A small belt reducer sits on the side of a moving machine head. Its front needs a cover against sleeves, hoses and dropped tools; the machine's fence keeps hands away. Datum: the large wheel's axis.

- Wheel: 63 mm over its flanges, turning at up to 240 rpm.
- Motor pulley: 22 mm over its flanges, 64.7 mm away; it may be set up to 2 mm further out.
- Two posts with M4 threads stand 35 mm along the line to the motor, ±11 mm to its sides. Their ends are 1.5 mm in front of the wheel and 0.5 mm in front of its shaft.
- A 10 N brush at the far edge must not press the guard onto the wheel.
- Fitters remove it to change the belt.
- 500 a year.

Flat is enough, because only the front has to be covered and the posts set the distance. At 500 a year, laser-cut sheet needs no tool.

The outline is a 31.5 mm radius disc over the wheel, running into a 16 mm nose over the motor pulley, which still covers it at full take-up. Both screws are at 35 mm, so the far edge overhangs by 66.5 mm. Taken as a strip 30 mm wide and 3 mm thick, it bends 10 × 66.5³/(3 × 70,000 × 67.5) = 0.2 mm under 10 N, well inside the 1.5 mm gap. Hence 3 mm of 5052.

A 19 mm eye leaves the shaft's end free. Eight windows ring it, and other openings lie toward the motor. Scallops along the edges stop about 1 mm outside the belt's back. The windows are up to 12 mm wide, so this is no finger guard.

CAD program (build123d, mm):

```python
"""Guard."""

import math
from build123d import *

CLEAR = {3: 3.4, 4: 4.5, 5: 5.5, 6: 6.6}  # ISO 273 medium
SIDES = (-1, 1)
REDUCER_CENTRES = 64.7  # for a 255-3M belt
MOUNT_T = 8
POSTS = [(35, s * 11, MOUNT_T) for s in SIDES]
GUARD_T, GUARD_R, GUARD_NOSE, GUARD_EYE, GUARD_PEEP = 3, 31.5, 16, 19, 11
GUARD_HALF = [(REDUCER_CENTRES + 3, 15.6), (34, 25, 3), (31, 27.5, 4), (21, 26, 12), (8, 30.3)]
GUARD_WINDOW, GUARD_WINDOWS = [(25.5, 6, 3.4), (13.5, 3, 2.4)], 8
GUARD_CROSS, GUARD_CROSS_AT = [(10.5, 5, 3), (5, 5.5, 2), (4.5, 11.5, 3)], 45
GUARD_VENTS, GUARD_VENT_D = [(38 + 9.5 * k, s * (22.6 - 2.8 * k)) for k in range(4) for s in SIDES], 5


def outline(corners, plane=Plane.XY):
    """A face through corners (x, y), or (x, y, radius) where they are rounded."""
    spots, bends = [Vector(c[0], c[1]) for c in corners], []
    for k, (here, corner) in enumerate(zip(spots, corners)):
        if len(corner) == 2:
            bends.append((here,))
            continue
        back, on = (spots[k - 1] - here).normalized(), (spots[(k + 1) % len(spots)] - here).normalized()
        half, r = math.acos(back.dot(on)) / 2, corner[2]
        reach = r / math.tan(half)
        bends.append((here + back * reach, here + (back + on).normalized() * (r / math.sin(half) - r), here + on * reach))
    edges = []
    for k, bend in enumerate(bends):
        edges.append(Edge.make_line(bends[k - 1][-1], bend[0]))
        if len(bend) == 3:
            edges.append(Edge.make_three_point_arc(*bend))
    with BuildSketch(plane) as face:
        add(Face(Wire(edges)))
    return face.sketch


def left_and_right(half):
    return half + [(-c[0], *c[1:]) for c in reversed(half) if c[0]]


def above_and_below(half):
    return half + [(c[0], -c[1], *c[2:]) for c in reversed(half) if c[1]]


with BuildPart() as guard:
    with BuildSketch():
        add(outline(above_and_below(GUARD_HALF)))
        Circle(GUARD_R)
        Circle(GUARD_EYE / 2, mode=Mode.SUBTRACT)
        with Locations((REDUCER_CENTRES, 0)):
            Circle(GUARD_NOSE)
            Circle(GUARD_PEEP / 2, mode=Mode.SUBTRACT)
        with PolarLocations(0, GUARD_WINDOWS):
            add(outline(above_and_below(GUARD_WINDOW)), mode=Mode.SUBTRACT)
        with Locations((GUARD_CROSS_AT, 0)):
            add(outline(above_and_below(left_and_right(GUARD_CROSS))), mode=Mode.SUBTRACT)
        with Locations(*GUARD_VENTS):
            Circle(GUARD_VENT_D / 2, mode=Mode.SUBTRACT)
        with Locations(*[(x, y) for x, y, _ in POSTS]):
            Circle(CLEAR[4] / 2, mode=Mode.SUBTRACT)
    extrude(amount=GUARD_T)

result = guard.part
```
